- Carries a mower's cutting deck on two swinging arms, and the cam that sets its height.
- Datum: lawn under the rear axle's middle; nose toward −y.
- Stands on bosses at (±66, −104) and (±66, −58), tops z 126, for 3.9 mm screws.
- Arm axes run across at y −32, z 165 and 189, on 5.95 mm ground pins; the arms' eyes reach x ±45. Play must stay small.
- Cam axis x 0, y −80: journal 16.2 mm, 9.5 long, below a running face at z 136. Rim radius 34, z 130 to 139; a 42° wide lug on it (radius 38, z 136 to 139) must stop at ±150°. An M6 ball plunger presses on the rim at z 134.
- A spring of 10 mm bore stands at (−51, −56), z 129.
- Worst push: 425 N forward from the upper arm, 510 N rearward from the lower.
- Drive motors, 42 mm thick, lie across at y 0, z 110.
- The blade motor's two leads, 4 and 2.5 mm thick, run fore and aft at x −65 and −61.5; they are to be held at y −49 to −40, z 164.
- 100,000 a year.

Many positions must agree on one piece, so it is a single moulding in PA6-GF30, with the pivot holes reamed to 6 mm afterwards: ground pins are wasted in holes as moulded.

Two cheeks, 4.5 mm thick at the root, stand just outside the arms. A cross wall behind ties them, and gussets brace them sideways. At the lower pivot, draft leaves 3.8 mm. Each cheek there carries 212 N x 24 mm on a section of about 350 mm³, or 15 MPa; the pin presses with 255 / (6 x 3.8) = 11 MPa.

The 3 mm base has ribs below and ends at y −18, 3 mm clear of the drive motors. A boss with a 16.4 mm bore guides the cam's journal.

One block at radius 34.3 holds the plunger and is also the dial's stop. It is 11 mm wide, which with the 42° lug gives ±150°. A stub centres the spring, and two upright jaws stand beside one cheek. They don't yet hold the leads: the gap at z 164 is 6.44 mm, the leads side by side take 6.5 mm, and a squeeze of 0.06 mm is lost in the tolerances of cable and moulding. The gap also widens upward. A 2.5 mm cable tie must go round both jaws just above the leads, its head outward, to draw the jaws together and shut the leads in.

CAD program (build123d, mm):

```python
"""Lift tower."""

import math
from build123d import *

ADD = Mode.ADD
CUT = Mode.SUBTRACT
HERE = ((0, 0),)
WALL = 3
DRAFT = 1
BIG = dict(pilot=3.1, clear=4.4, boss=8.4, depth=11.5)
LEAD_IN = 0.5
DIAL_Y = -80
BAY_FRONT = -46
PIVOT_Y = -32
PIVOT_Z = 165
ARM_GAP = 24
PIN_D = 6
CHEEK_X = 45
CAM_Z = 136
DETENT_R = 34
DETENT_Z = 134
STOP_BLOCK = 5.5
PLUNGER_PILOT = 5.2  # the M6 plunger forms its own thread
TOWER_Z, TOWER_SCREWS = 126, ((66, -104), (-66, -104), (66, -58), (-66, -58))
LIFT_SPRING_AT = (-51, -56)
LIFT_SPRING_D = 12
BLADE_LEADS = ((4, -3, -65), (2.5, 3, -61.5))  # the blade motor's phase and Hall leads: diameter, y from the motor's axis (not used here), x
ACROSS = Plane.YZ  # features along x: a spot is (y, z)


def lean(height, draft=DRAFT):
    return abs(height) * math.tan(math.radians(draft))


def post(d, z0, z1, spots=HERE, mode=ADD, draft=DRAFT, plane=Plane.XY):
    """Round bosses or holes, d across at z0, that narrow by the draft on their way to z1."""
    radii = (d / 2, d / 2 - lean(z1 - z0, draft))[:: 1 if z1 > z0 else -1]
    with Locations(*(plane.location * Pos(x, y, (z0 + z1) / 2) for x, y in spots)):
        if draft:
            Cone(*radii, abs(z1 - z0), mode=mode)
        else:
            Cylinder(d / 2, abs(z1 - z0), mode=mode)


def hole(d, z0, z1, spots=HERE, plane=Plane.XY):
    post(d, z0, z1, spots, CUT, 0, plane)


def lead_in(d, z, way, spots=HERE, plane=Plane.XY):
    """A chamfer at the mouth of bores that run on from z, up (1) or down (-1)."""
    post(d + 2 * LEAD_IN, z, z + way * 2 * LEAD_IN, spots, CUT, 45, plane)


def plan(corners, grow=0, z=0):
    """A symmetric outline from the (x, y, radius) of its +x corners, front to rear, grown all round."""
    ring, arcs = [*corners, *((-x, y, r) for x, y, r in corners[::-1])], []
    for a, (x, y, r), c in zip(ring[-1:] + ring[:-1], ring, ring[1:] + ring[:1]):
        point = Vector(x, y, z)
        u, v = (point - Vector(*a[:2], z)).normalized(), (Vector(*c[:2], z) - point).normalized()
        side, middle = math.copysign(1, u.cross(v).Z), (u + v).normalized()
        centre = point + (v - u).normalized() * r / middle.dot(u)
        arcs.append([centre + Vector(t.Y, -t.X) * side * max(r + side * grow, 0.2) for t in (u, middle, v)])
    return Wire([edge for arc, following in zip(arcs, arcs[1:] + arcs[:1]) for edge in (Edge.make_three_point_arc(*arc), Edge.make_line(arc[2], following[0]))])


def oblong(width, length, radius, y=0):
    return ((width / 2, y - length / 2, radius), (width / 2, y + length / 2, radius))


def tapered(corners, z0, z1, grow=0, draft=DRAFT):
    return Solid.make_loft([plan(corners, grow, z0), plan(corners, grow - lean(z1 - z0, draft), z1)], ruled=True)


def block(corners, z0, z1, grow=0, mode=ADD, draft=DRAFT, spots=HERE, plane=Plane.XY):
    """A pad or pocket with that plan at z0, which narrows by the draft on its way to z1."""
    with Locations(*(plane.location * Pos(x, y) for x, y in spots)):
        add(tapered(corners, z0, z1, grow, draft), mode=mode)


def ribs(ends, thick, z0, z1, far=None, draft=0.6):
    """Ribs from spot to spot, rooted at z0 and reaching z1, or far at their second end."""
    made = []
    for a, b in ends:
        a, b = Vector(*a), Vector(*b)
        along = (b - a).normalized()
        aside, sections = Vector(-along.Y, along.X), []
        for point, z, inward in ((a, z1, 1), (b, z1 if far is None else far, -1)):
            less = lean(z - z0, draft)
            root, tip = point + Vector(0, 0, z0), point + Vector(0, 0, z) + along * inward * less
            sections.append(Wire.make_polygon([root - aside * thick / 2, root + aside * thick / 2, tip + aside * (thick / 2 - less), tip - aside * (thick / 2 - less)]))
        made.append(Solid.make_loft(sections, ruled=True))
    add(made)


bore = PIN_D

top, cheek_top, dial = TOWER_Z + WALL, PIVOT_Z + ARM_GAP + 8, [(0, DIAL_Y)]
block_x = -DETENT_R - 0.3
with BuildPart() as tower:
    block(oblong(148, 98, 8, -67), TOWER_Z, top)
    ribs([((s * (CHEEK_X + 2.25), PIVOT_Y - 12), (s * (CHEEK_X + 2.25), PIVOT_Y + 12.5)) for s in (1, -1)], 4.5, top - 1, cheek_top, draft=0.55)
    ribs([((-CHEEK_X - 2, PIVOT_Y + 10.5), (CHEEK_X + 2, PIVOT_Y + 10.5))], 3.6, top - 1, cheek_top - 3)
    ribs([((s * (CHEEK_X + 3), PIVOT_Y + 10.5), (s * 70, PIVOT_Y + 10.5)) for s in (1, -1)], 3, top - 1, cheek_top - 14, top + 1)
    ribs([((s * 56, -112), (s * 56, BAY_FRONT)) for s in (1, -1)] + [((-32, DIAL_Y), (55, DIAL_Y))], 2.2, TOWER_Z + 1, TOWER_Z - 7)
    post(22.6, top - 1, CAM_Z, dial)
    post(22.6, top - 1, TOWER_Z - 7, dial)
    hole(16.4, TOWER_Z - 7, CAM_Z, dial)
    lead_in(16.4, CAM_Z, -1, dial)
    # block for the detent, which is the dial's stop too
    block(oblong(12, 2 * STOP_BLOCK, 0.4, DIAL_Y), top - 1, DETENT_Z + 5.5, draft=0.6, spots=[(block_x - 6, 0)])
    hole(PLUNGER_PILOT, block_x - 13, block_x + 1, [(DIAL_Y, DETENT_Z)], ACROSS)
    post(LIFT_SPRING_D - 3, top - 1, top + 6, [LIFT_SPRING_AT], draft=3)
    jaws = [x + s * (d / 2 + 0.8) for s, (d, _, x) in zip((-1, 1), BLADE_LEADS)]  # with a cable tie round them they grip the blade motor's leads
    ribs([((x, PIVOT_Y - 17), (x, PIVOT_Y - 8)) for x in jaws], 2.6, top - 1, PIVOT_Z + 6, draft=0.55)
    block(oblong(7.4, 6.4, 1, DIAL_Y), TOWER_Z, top - 0.4, mode=CUT, spots=[(block_x - 6, 0)])
    post(4.4, TOWER_Z, top + 4, [LIFT_SPRING_AT], CUT, 3)
    hole(BIG["clear"], TOWER_Z, top, TOWER_SCREWS)
    hole(bore, -60, 60, [(PIVOT_Y, PIVOT_Z), (PIVOT_Y, PIVOT_Z + ARM_GAP)], ACROSS)

result = tower.part
```
